A child of up to 18 kg stands on this deck, which must take 270 N at any point and also shut the battery box below it. From the rear axle's centre (x rearward, y up), it lands on a flat frame seat at y = 9, 110 mm wide, with 3.9 mm screw holes at x = -295, -170 and -60, 50 mm either side of the middle; the frame's 38 mm wide neck rises in front, its back passing (-336, 13), (-355, 28) and (-369, 50). Under it are a battery with its top at y = 11.6, centred at x = -256.5 under a foam pad 40 mm long, 56 mm wide and 10 mm thick, to be squeezed by a quarter, a loose circuit board with its edge at y = 8.8, x = -182, and a charging socket in a slot open at the top, at x = -148, 31 mm right. The box runs from x = -316 to -148 and is 90 mm wide outside, with 3 mm walls. At the rear the frame's axle tube, 34 mm in radius, bounds the deck; on the left, behind x = -141, stand the gearbox, 67 mm out, and its motor, which reaches in under the seat. Make 60,000 a year.

The pad sets the height: squeezed to 7.5 mm it puts the deck's underside at y = 19. With a 3 mm skin the top is at 22.

Polypropylene is tough and cheap, and the piece moulds in one pull upward with drafted 2.5 mm skirts. Ribs 2.2 mm thick reach down 10 mm to stand on the frame's seat. Over the battery only 7.4 mm of depth is free, so the six ribs that cross the box from skirt to skirt are 6 mm deep, with gussets where four of them land on the frame. I estimate 24 MPa in the ribs at 270 N against a yield of about 30; this must be tested.

Six blind bosses take screws from below and leave the standing surface unbroken. Wet polypropylene is slippery under a child's shoe, and a smooth top would give the sole no edge to catch on. So grip ribs 0.6 mm high and 1.2 mm wide cross the top, one every 6 mm, and bring it to y = 22.6; the same pull forms them. They run across because starting and stopping drag the shoe along the deck. Short ribs end at y = 9 and keep the board down, and a tongue closes the socket's slot. At the front a collar rises round the neck's back.

CAD program (CadQuery, mm):

```python
"""Deck. The origin is the rear axle's centre: x rearward, y to the right, z up.

Names that end in _Y hold the brief's heights, those in _Z distances to the side.
"""

import math
import cadquery as cq

WALL, THIN, DRAFT = 3, 2.5, 1
PILOT = 2.8
TOP = 9
BOX_X = (-316, -148)
BOX_W = 45
SHELF_W = 55
DECK_SCREWS, DECK_SCREW_Z = (-295, -170, -60), 50
SOCKET_Y, SOCKET_Z, SOCKET_HOLE, SOCKET_FLATS = -3.5, 31, 12.2, 11  # M12 charging socket
DECK_TOP, DECK_ENDS = 22, (-369, -30.5)
DECK_PLAN = [(-302, 0, 73), (-10, 0, 57)]
DECK_EDGE = [(DECK_ENDS[0], 17), (-313, -3), (-310, -26.5), (-240, -26.5), (-174, -10.5), (-132, 2), (-130, 16), (DECK_ENDS[1], 16)]
COLLAR = [(19, -371, 32, 23), (35, -380, 25, 21.5), (57, -391, 24.5, 21)]  # height, x, half depth, half width
GRIPS, GRIP_H, GRIP_W = range(-364, -33, 6), 0.6, 1.2  # ribs that hold a wet shoe: x, height, width
BATTERY_X = -256.5
DECK_RIBS = [BATTERY_X + x for x in (-42, -24, 24, 42, 60, 84)]
BOARD_X = -181.8


def lean(height, draft=DRAFT):
    return abs(height) * math.tan(math.radians(draft))


def post(r, z0, z1, draft=0.7):
    """A round post, radius r at z0, that narrows toward z1."""
    cone = cq.Solid.makeCone(r, r - lean(z1 - z0, draft), abs(z1 - z0), cq.Vector(0, 0, z0), cq.Vector(0, 0, z1 - z0))
    return cq.Workplane(obj=cone)


def pilot(d, z0, z1):
    """A cored hole, d across at mid depth, open at z0."""
    return post((d + lean(z1 - z0, 0.6)) / 2, z0, z1, 0.6)


def block(x0, x1, y0, y1, z0, z1, draft=DRAFT):
    """A block of that outline at z0 that narrows toward z1."""
    plane = cq.Plane(((x0 + x1) / 2, (y0 + y1) / 2, z0), (1, 0, 0), (0, 0, z1 - z0))
    return cq.Workplane(plane).rect(x1 - x0, y1 - y0).extrude(abs(z1 - z0), taper=draft)


def spread(part, points):
    """Copies of the part, one moved to each point (x, y)."""
    return cq.Workplane("XY").pushPoints(points).eachpoint(lambda loc: part.val().moved(loc))


def hull(circles, inset, z0, z1, draft=DRAFT):
    """The outline round circles (x, y, r), listed anticlockwise, set in by inset; it narrows from z0 toward z1."""
    pairs = list(zip(circles, circles[1:] + circles[:1]))
    normals = [math.degrees(math.atan2(b[1] - a[1], b[0] - a[0]) - math.acos((a[2] - b[2]) / math.dist(a[:2], b[:2]))) for a, b in pairs]
    outline = cq.Workplane("XY", origin=(0, 0, z0))
    for k, (x, y, r) in enumerate(circles):
        size = (normals[k] - normals[k - 1]) % 360
        angles = [math.radians(normals[k - 1] + size * t) for t in (0, 0.5, 1)]
        start, middle, end = [(x + (r - inset) * math.cos(a), y + (r - inset) * math.sin(a)) for a in angles]
        outline = outline.lineTo(*start) if k else outline.moveTo(*start)
        outline = outline.threePointArc(middle, end)
    return outline.close().extrude(z1 - z0, taper=draft)


def collar(inset):
    """The deck's nose, which rises round the back of the neck."""
    rings = [
        cq.Wire.makeEllipse(a - inset, b - inset, cq.Vector(x, 0, z), cq.Vector(0, 0, 1), cq.Vector(-1, 0, 0))
        for z, x, a, b in COLLAR
    ]
    return cq.Workplane(obj=cq.Solid.makeLoft(rings))


def deck_side_view(edge):
    """All that lies above that lower edge, between the deck's drafted ends."""
    high = COLLAR[-1][0]
    ends = [(edge[-1][0] - lean(high - edge[-1][1]), high), (edge[0][0] + lean(high - edge[0][1]), high)]
    view = cq.Workplane("XZ", origin=(0, 100, 0)).polyline(edge + ends).close().extrude(200)
    for corner, radius in ((1, 14), (6, 8)):
        x, z = edge[corner]
        view = view.edges("|Y").edges(cq.selectors.NearestToPointSelector((x, 0, z))).fillet(radius)
    return view


under, low = DECK_TOP - WALL, DECK_EDGE[3][1] - 1

# grip ribs across the top; they run into the collar before it is hollowed, and end short of the rounded edge
grips = spread(block(-GRIP_W / 2, GRIP_W / 2, -80, 80, DECK_TOP - 1, DECK_TOP + GRIP_H), [(x, 0) for x in GRIPS])
deck = (
    hull(DECK_PLAN, -lean(DECK_TOP - low), low, DECK_TOP)
    .faces(">Z").edges().fillet(3)
    .union(collar(0))
    .union(hull(DECK_PLAN, 5, under, DECK_TOP + 1).intersect(grips))
    .cut(hull(DECK_PLAN, THIN - lean(DECK_TOP - low), low, under))
    .cut(collar(THIN))
    .intersect(deck_side_view(DECK_EDGE))
)

# ribs that stand on the frame
rail = BOX_W - WALL / 2
deck = deck.union(spread(block(BOX_X[0], -38, -1.1, 1.1, under, TOP), [(0, -rail), (0, rail)]))
deck = deck.union(block(BOX_X[1] - 1, -38, -1.1, 1.1, under, TOP))
cross = [(x, 0) for x in (BOX_X[0] + 2, BOX_X[1] - 1, -127, -105, -83, -60)]
deck = deck.union(spread(block(-1.1, 1.1, 1 - SHELF_W, SHELF_W - 1, under, TOP), cross))

# tongue over the charging socket
tongue = block(-1.1, 1.1, -SOCKET_FLATS / 2, SOCKET_FLATS / 2, under, SOCKET_Y + SOCKET_HOLE / 2)
deck = deck.union(tongue.translate((BOX_X[1] - 1.7, SOCKET_Z, 0)))

# gussets where the ribs over the battery land
gussets = [(x, side * rail) for x in DECK_RIBS[:4] for side in (-1, 1)]
deck = deck.union(spread(block(-1.1, 1.1, -6, 6, under, TOP), gussets))

# ribs that keep the board down
deck = deck.union(spread(block(-1.1, 1.1, -4, 4, under, TOP), [(BOARD_X, 4 - rail), (BOARD_X, rail - 4)]))

# ribs over the battery, from skirt to skirt
ribs = spread(block(-1.1, 1.1, -80, 80, under, under - 6), [(x, 0) for x in DECK_RIBS])
deck = deck.union(hull(DECK_PLAN, 1, low, under).intersect(ribs))

screws = [(x, side * DECK_SCREW_Z) for x in DECK_SCREWS for side in (-1, 1)]
deck = (
    deck.union(spread(post(4.2, under, TOP), screws))
    .union(spread(block(-15, 15, -1.1, 1.1, under, TOP), screws))
    .cut(spread(pilot(PILOT, TOP, under + 0.8), screws))
)

result = deck
```
